- The trailing wheel of a swivel castor under a toy robot's tail.
- Datum: the axle's axis, midway between the fork's two arms.
- The floor is 11.5 mm below the axis.
- Fork: inner faces 8.2 mm apart. The fork's crown stays 17 mm from the axis.
- Axle: cross-shaped, 4.75 mm across with 1.8 mm ribs, free to turn in round holes in the fork.
- Load: 2.2 N rolling; up to 30 N when a child leans on the tail.
- Speed: up to about 270 rpm straight ahead and 700 rpm in a turn on the spot. The castor swings right round in turns, so the wheel must pivot on its contact point with little drag.
- Smooth, hard indoor floors, with household dust.
- One a robot, 60,000 a year.

Low drag while pivoting matters more than grip, so the wheel is hard acetal without a tyre. The axle height fixes the diameter at 23 mm. The rim is a round bead 3.6 mm thick, which touches the floor at a small spot and has no edge to catch as the castor swings.

The hub is 7.8 mm long and leaves 0.2 mm to each fork arm, so it centres the wheel without spacers. Its cross bore locks the wheel to the axle, and the axle turns in the fork. A 2.2 mm web joins the hub to the rim and keeps the section thin enough to mould evenly.

The wheel is injection moulded and parted at mid-face. The gate lies in a small pocket in the hub's end, so the running rim has no gate scar and the scar does not rub on the fork.

The part in build123d (millimetres):

```python
"""Tail wheel. The castor's hard wheel, with a round rim."""

from functools import cache
from build123d import *

M = 8  # hole pitch, one module
THICK = 7.8  # a beam along its holes
WIDE = 7.4  # a beam across its holes
DRAFT = 0.6
AXLE = 4.75
AXLE_RIB = 1.8
AXLE_PLAY, AXLE_GRIP = 0.15, 0.09  # a cross bore clears the axle's flanks, and its crush ribs grip them
CRUSH_R, CRUSH_AT, CRUSH_HALF, CRUSH_BLIND = 0.35, 1.55, 1, 2.4
GATE_SINK = 0.55  # a gate beside a running or seating face lies this far below it
HUB_GATE = (1.7, 3)
TAIL_D, TAIL_RIM, TAIL_WEB = 23, 3.6, 2.2  # the hard tail wheel


def cross(play=0):
    """The section of the standard cross axle, or of a bore that takes it."""
    with BuildSketch() as section:
        Rectangle(M, AXLE_RIB + play)
        Rectangle(AXLE_RIB + play, M)
        Circle(AXLE / 2 + play / 6, mode=Mode.INTERSECT)
    return section.sketch


@cache
def cross_socket(deep, ribs=CRUSH_BLIND):
    """A drafted cross bore along +Z from its floor, where eight short crush ribs grip the axle."""
    beside = AXLE_RIB - AXLE_GRIP + 2 * CRUSH_R
    with BuildPart() as socket:
        with BuildSketch():
            add(cross(AXLE_PLAY))
        extrude(amount=deep, taper=-DRAFT)
        with BuildSketch():
            for across, along in ((2 * CRUSH_AT, beside), (beside, 2 * CRUSH_AT)):
                with GridLocations(across, along, 2, 2):
                    Circle(CRUSH_R)
        extrude(amount=ribs, mode=Mode.SUBTRACT)
    return socket.part


@cache
def cross_bore():
    """A cross bore through one module along Z, with its crush ribs at the waist."""
    with BuildPart() as bore:
        add(cross_socket(M / 2, CRUSH_HALF))
        mirror(about=Plane.XY)
    return bore.part


def gate_pocket(at, d):
    """The dimple for a gate, under the face z = 0."""
    with BuildPart() as pocket:
        with BuildSketch():
            with Locations((at, at)):
                Circle(d / 2)
        extrude(amount=-GATE_SINK, taper=10)
    return pocket.part


def hub_bore():
    """The cross bore of a gear or wheel, and between two of its arms the gate's pocket in the hub's end."""
    with BuildPart() as bore:
        add(cross_bore())
        with Locations((0, 0, THICK / 2)):
            add(gate_pocket(*HUB_GATE))
    return bore.part


rim_at = (TAIL_D - TAIL_RIM) / 2
half = [(rim_at, TAIL_WEB / 2), (WIDE / 2 + 0.5, TAIL_WEB / 2), (WIDE / 2, TAIL_WEB / 2 + 0.5), (WIDE / 2 - 0.05, THICK / 2), (0, THICK / 2)]
with BuildPart() as part:
    with BuildSketch(Plane.XZ):
        Polygon(*[(r, -z) for r, z in half[::-1]], *half, align=None)
        with Locations((rim_at, 0)):
            Circle(TAIL_RIM / 2)
    revolve(axis=Axis.Z)
    add(hub_bore(), mode=Mode.SUBTRACT)

result = part.part
```
